This is the bottom rail of a cabinet's right side wall. It must come off, because the frame is lowered over a vessel that stands only 14.8 mm inside the wall's outer face. From the wall's middle at floor level, x runs rearward. The corner posts' walls end at x = ±604.5 and hold M5 nuts behind the sill at x = ±589.5, z = 92, 118, 174 and 200. From z = 225 up the posts reach in to x = ±600, with returns 24 mm deep and lips to x = ±578. The openings above start at z = 225. A centre upright stands between x = -52 and 52, with lips to x = ±74 and a tongue 95 wide and 4.5 deep; it is welded to the sill and comes off with it. An 11 kg door turns on a 5 mm upright pin at x = -63, 7 mm inside the outer face. A fixed panel takes M5 screws at x = 126 and 526, z = 240. Both close on foam that lies 2 to 9 mm above the opening's edge, with its seat 22.5 mm deep. The skirt ends at z = 65. Indoors; 150 a year.

Removable, yet part of a door frame: the sill needs loose ends and an accurate top edge.

It is folded from 1.5 mm DC01, laser-cut first. A wall 160 mm high has a 15 mm flange at its foot for stiffness. At z = 225 a return goes 24 mm inward, and a 22 mm lip rises from it as the foam's seat.

The sill is 1,207 mm long, which leaves 1 mm to each post's wall and 0.5 mm between its lip and theirs. Eight 6.4 mm holes take the M5 screws with 0.7 mm of play each way, of which the lips leave 0.5 mm lengthwise, so that it can be set true to the door. With square top corners it couldn't be raised, though: the posts' returns would stand on its top edge with no gap. Each top corner is therefore cut away, return and all, 4.5 mm along and down to z = 222, which leaves 1 mm beside the posts' returns and 3 mm under them.

A notch 95 x 4.5 mm in the top edge takes the upright's tongue. The lip is cut away there and at both ends, where the uprights' own lips stand.

The 5.2 mm hinge hole goes through the return. It lies close to the bend, which would distort it, so it is drilled after folding. Two 6.4 mm holes in the lip take the panel's screws.

The model, in build123d:

```python
"""Right sill. With its mullion it is screwed in while the cabinet is welded, and is off while that is painted and lowered over the vessels.
Drawn from the wall's middle at floor level: x rearward, y up (the brief's z), and z outward from the wall's outer face."""

import math
from build123d import *

HEIGHT = 1500
SKIRT_Z = 65
SHEET = 1.5
SIDE_HALF = 600
MULLION_HALF = 52
SILL_Z = 225
HEADER_Z = 1430
REBATE, LIP, SET_BACK, SKIRT_FLANGE = 24, 22, 4.5, 15
FIX_EDGE = 15
FIX_HALF = 200
FIX_HOLE = 6.4
PIVOT_EDGE = 11
PIVOT_DEPTH = 7
HINGE_PIN = 5
PIVOT_HOLE = HINGE_PIN + 0.2
LEAF_HOLE = HINGE_PIN + 0.5
SPLICE_Z = (105, 187)
SPLICE_EDGE = 15
SPLICE_PITCH = 26
SPLICE_GAP = 1
SIDE_MID = (SIDE_HALF + MULLION_HALF) / 2
MID = SHEET / 2
CUT = Mode.SUBTRACT
Z = Vector(0, 0, 1)
CENTRE = [(0, 0)]
ALONG_Y = Plane(origin=(0, 0, 0), x_dir=(1, 0, 0), z_dir=(0, 1, 0))


def row(count, pitch, y=0):
    return [((k - (count - 1) / 2) * pitch, y) for k in range(count)]


def rounded(points, radii):
    """Lines through the points, with an arc at each inner point."""
    points = [Vector(*p) for p in points]
    edges, last = [], points[0]
    for before, corner, after, r in zip(points, points[1:], points[2:], radii):
        a, b = (before - corner).normalized(), (after - corner).normalized()
        half = math.radians(a.get_angle(b)) / 2
        start, end = corner + a * (r / math.tan(half)), corner + b * (r / math.tan(half))
        crest = corner + (a + b).normalized() * (r / math.sin(half) - r)
        edges += [Edge.make_line(last, start), Edge.make_three_point_arc(start, crest, end)]
        last = end
    return [*edges, Edge.make_line(last, points[-1])]


def folded(points, t=SHEET, radii=None, plane=Plane.XY):
    """Section of a folded sheet, from its middle line and its inside radii."""
    points = [Vector(*p) for p in points]
    radii = radii or [t] * (len(points) - 2)
    normals = [Z.cross(b - a).normalized() for a, b in zip(points, points[1:])]
    mitres = [normals[0], *((a + b) / (1 + a.dot(b)) for a, b in zip(normals, normals[1:])), normals[-1]]
    turns = [a.cross(b).Z for a, b in zip(normals, normals[1:])]
    edges, faces = [], []
    for side in (1, -1):
        faces.append([p + m * (side * t / 2) for p, m in zip(points, mitres)])
        edges += rounded(faces[-1], [r if turn * side > 0 else r + t for r, turn in zip(radii, turns)])
    edges += [Edge.make_line(faces[0][k], faces[1][k]) for k in (0, -1)]
    return plane * Face(Wire(edges))


def fold(points, start, end, plane=Plane.XY, t=SHEET, radii=None):
    """Folded sheet between two heights over the plane."""
    extrude(folded(points, t, radii, plane.offset(start)), end - start, dir=plane.z_dir)


def rod(d, start, end, plane=Plane.XY, at=CENTRE, mode=Mode.ADD):
    with BuildSketch(plane.offset(start)) as sketch:
        with Locations(*at):
            Circle(d / 2)
    extrude(sketch.sketch, end - start, dir=plane.z_dir, mode=mode)


def hole(d, start, end, plane=Plane.XY, at=CENTRE):
    rod(d, start, end, plane, at, CUT)


def slab(w, h, start, end, plane=Plane.XY, at=CENTRE, r=0, mode=Mode.ADD):
    with BuildSketch(plane.offset(start)) as sketch:
        with Locations(*at):
            RectangleRounded(w, h, r) if r else Rectangle(w, h)
    extrude(sketch.sketch, end - start, dir=plane.z_dir, mode=mode)


def mirrored(piece):
    with BuildPart() as part:
        mirror(piece, Plane.YZ)
    return part.part


def rebate(edge, way):
    """Middle line of the return and lip at the edge of an opening that lies toward way."""
    return [(edge - way * MID, -MID), (edge - way * MID, MID - REBATE), (edge + way * LIP, MID - REBATE)]


SILL_LINE = [(SKIRT_Z + MID, -SKIRT_FLANGE), (SKIRT_Z + MID, -MID), *rebate(SILL_Z, 1)]


def rail(line, half, screws=(), pivot=None, ports=(), mullion_z=None, pins=()):
    """Sill, header or middle rail; its lip stops short of the lips of the uprights."""
    with BuildPart() as part:
        fold(line, -half - SET_BACK, half + SET_BACK, Plane.YZ)
        slab(2 * LIP + 1, 2 * HEIGHT, -REBATE, SET_BACK - REBATE, at=[(-half, 0), (half, 0)], mode=CUT)
        if mullion_z:
            slab(2 * (MULLION_HALF + LIP) + 1, 2 * HEIGHT, -REBATE, SET_BACK - REBATE, mode=CUT)
            slab(2 * (MULLION_HALF - SET_BACK), 2 * SET_BACK, -REBATE, 0, at=[(0, mullion_z)], mode=CUT)
        if screws:
            hole(FIX_HOLE, -REBATE, SHEET - REBATE, at=screws)
        if pivot:
            hole(PIVOT_HOLE, pivot[1] - 2, pivot[1] + 2, ALONG_Y, [(pivot[0], PIVOT_DEPTH)])
        if pins:
            hole(LEAF_HOLE, HEADER_Z, HEADER_Z + SHEET, ALONG_Y, pins)
        for d, at in ports:
            hole(d, -SHEET, 0, at=[at])
    return part.part


def screw_pair(middle, z):
    return [(middle - FIX_HALF, z), (middle + FIX_HALF, z)]


def side_sill(ports=()):
    return rail(SILL_LINE, SIDE_HALF, screw_pair(-SIDE_MID, SILL_Z + FIX_EDGE), (MULLION_HALF + PIVOT_EDGE, SILL_Z), ports, SILL_Z)


SPLICE_HOLES = [(SPLICE_EDGE, s * SPLICE_PITCH / 2) for s in (-1, 1)]
SILL_SPLICES = [Pos(s * (SIDE_HALF + SET_BACK), z) * Rot(0, 0, 90 + 90 * s) for s in (-1, 1) for z in SPLICE_Z]


def splice_holes(*splices):
    return [tuple((where * Pos(*p)).position)[:2] for where in splices for p in SPLICE_HOLES]


whole = mirrored(side_sill())
with BuildPart() as part:
    add(whole)
    slab(2 * SPLICE_GAP, 2 * HEIGHT, -REBATE, 0, at=row(2, 2 * (SIDE_HALF + SET_BACK)), mode=CUT)
    slab(2 * (SET_BACK + SPLICE_GAP), 4 * SHEET, -REBATE, 0, at=row(2, 2 * (SIDE_HALF + SET_BACK), SILL_Z), mode=CUT)  # room to rise under the posts' returns
    hole(FIX_HOLE, -SHEET, 0, at=splice_holes(*SILL_SPLICES))

result = part.part
```
